The right wing of a drone ends in a flat rib, and this piece rounds it off. The rib's section is 100 mm long, about 10 mm thick and set without incidence. From its leading edge, two pegs of 3 mm diameter stand 4 mm out of the face, at 20 mm and 45 mm aft, midway through the section's thickness. They lean with the wing's spar, 2.5° forward and 3.1° upward. Their spacing may vary by half a millimetre. The air load is negligible, but if the aircraft tips over sideways on the ground this is the first thing to touch, so it must take knocks and be easy to replace. It lives outdoors in sun. Five are made a year.

A knock at the tip calls for a body with some substance, and a flat joint makes it simple to print. It is ASA, lying on its joint face, with a 0.5 mm wall over 15% infill.

The shape is a dome 15 mm long. Its sections keep the wing's outline at the face, then shrink to about a fifth of the thickness and a quarter of the chord. The end is blunt, up to 1.9 mm thick. Only the trailing edge is thin: 0.8 mm at the face and 0.16 mm at the end. Near the end that is less than the printer's bead, so its last few millimetres may print ragged and chip. Sand the edge back there until it is 0.5 mm thick, which takes up to 4 mm off the chord.

Two round sockets would jam when the pegs' spacing is off. So the front one is round, 3.2 mm, and fixes the position. The rear one is a slot of 4 × 3.2 mm along the chord: it still fixes the angle, and with the front socket's play accepts 0.6 mm of error either way. Both are 4.4 mm deep, so the faces meet before the pegs touch bottom. The sockets don't grip the pegs: a few dots of flexible glue on the face hold the cap, and a thin blade cuts them when it is replaced.

The model, in FreeCAD:

```python
"""Tip cap right.

The origin is the leading edge at the root of the outer wing panel; y runs aft and z up. The joint face lies at x = -700,
with its leading edge at y = 0, z = 36, and the cap reaches out to x = -715.
"""

import math
import FreeCAD as App
import Part
from FreeCAD import Vector

PLAY = 0.2  # printed bores and sockets over what is bonded in them
STATIONS = (0, 1.25, 2.5, 5, 10, 20, 30, 40, 50, 60, 70, 80, 90, 95, 100)
MH114 = ((0, 1.6, 2.3, 3.4, 5.0, 7.0, 8.0, 8.2, 7.6, 6.6, 5.2, 3.6, 1.8, 0.9, 0),
         (0, -1.7, -2.3, -3.2, -4.2, -4.9, -4.8, -4.2, -3.4, -2.5, -1.6, -0.9, -0.4, -0.2, 0))  # underside
E193 = ((0, 1.7, 2.5, 3.7, 5.4, 7.2, 7.9, 7.7, 6.8, 5.5, 4.1, 2.7, 1.3, 0.65, 0),
        (0, -1.0, -1.4, -1.8, -2.1, -2.1, -1.8, -1.4, -1.0, -0.7, -0.4, -0.2, -0.1, -0.05, 0))
TRAILING_EDGE = 0.8  # blunt
UPPER, LOWER = 0, 1
BOOM_X = 285
BOOM = 30
HALF_SPAN, TIP_CAP, TIP_POLE = 1000, 15, 48  # the cap is a dome, highest at that per cent of the chord
CENTRE_SPAN = BOOM_X + BOOM // 2
ROOT_RIB = (0, 0, 200, 5, MH114)  # y, z, chord, incidence, section
TIP_RIB = (0, 36, 100, 0, E193)
SPAR_AT = (60, 1)  # 30% of the chord
SPAR_TIP = (30, 39)
SPAN = HALF_SPAN - CENTRE_SPAN
PEG_D, PEG_LENGTH = 3, 4  # clocks each segment on the next
TIP_PEGS = (20, 45)  # per cent of the chord
TIP_SLOT = 4  # the cap's rear socket is a slot, which takes up the scatter of the pegs' pitch


def rib_point(rib, percent, side):
    y, z, chord, incidence, section = rib
    k = next(i for i in range(1, len(STATIONS)) if percent <= STATIONS[i])
    low, high = section[side][k - 1:k + 1]
    ordinate = low + (high - low) * (percent - STATIONS[k - 1]) / (STATIONS[k] - STATIONS[k - 1])
    height = (ordinate * chord + (0.5 - side) * TRAILING_EDGE * percent) / 100
    turn = App.Rotation(Vector(1, 0, 0), -incidence)
    return Vector(0, y, z) + turn.multVec(Vector(0, percent * chord / 100, height))


def surface(x, percent, side):
    root, tip = rib_point(ROOT_RIB, percent, side), rib_point(TIP_RIB, percent, side)
    return root + (tip - root) * (x / SPAN) + Vector(x, 0, 0)


def camber(x, percent):
    return (surface(x, percent, UPPER) + surface(x, percent, LOWER)) * 0.5


def aerofoil(x, thick=1, long=1):
    """The section at x. A tip's sections are thinner and shorter."""
    ring = [(p, UPPER) for p in STATIONS[::-1]] + [(p, LOWER) for p in STATIONS[1:]]
    points, pole = [], camber(x, TIP_POLE)
    for percent, side in ring:
        middle = camber(x, percent)
        point = pole + (middle - pole) * long + (surface(x, percent, side) - middle) * thick
        points.append(Vector(x, point.y, point.z))
    points[0].y = points[-1].y  # the trailing edge is upright
    knots = [math.sqrt(percent) * (side - 0.5) for percent, side in ring]
    curve = Part.BSplineCurve()
    curve.interpolate(Points=points, Parameters=knots)
    return Part.Wire([curve.toShape(), Part.LineSegment(points[-1], points[0]).toShape()])


def spar_way():
    return (Vector(SPAN, *SPAR_TIP) - Vector(0, *SPAR_AT)).normalize()


def slot(at, way, towards, length, width, depth):
    """A round-ended slot, long in the direction `towards` as seen along its way."""
    along = (towards - way * towards.dot(way)).normalize()
    across = way.cross(along)
    a, b, end = along * ((length - width) / 2), across * (width / 2), along * (length / 2)
    outline = Part.Wire([
        Part.LineSegment(at - a + b, at + a + b).toShape(),
        Part.Arc(at + a + b, at + end, at + a - b).toShape(),
        Part.LineSegment(at + a - b, at - a - b).toShape(),
        Part.Arc(at - a - b, at - end, at - a + b).toShape(),
    ])
    return Part.Face(outline).extrude(way * depth)


def make_tip_cap_left():
    way = spar_way()
    front, rear = (camber(SPAN, percent) - way for percent in TIP_PEGS)
    dome = ((0, 1, 1), (0.25, 0.98, 0.99), (0.5, 0.89, 0.94), (0.7, 0.75, 0.84), (0.85, 0.57, 0.68), (0.95, 0.37, 0.48), (1, 0.2, 0.28))  # length, thickness, chord
    sections = [aerofoil(SPAN + share * TIP_CAP, thick, long) for share, thick, long in dome]
    cap = Part.makeLoft(sections, True, False, False, 8)
    cap = cap.cut(Part.makeCylinder((PEG_D + PLAY) / 2, PEG_LENGTH + 1.4, front, way))
    return cap.cut(slot(rear, way, rear - front, TIP_SLOT, PEG_D + PLAY, PEG_LENGTH + 1.4))


part = make_tip_cap_left()

result = part.mirror(Vector(0, 0, 0), Vector(1, 0, 0))
Part.show(result)
```
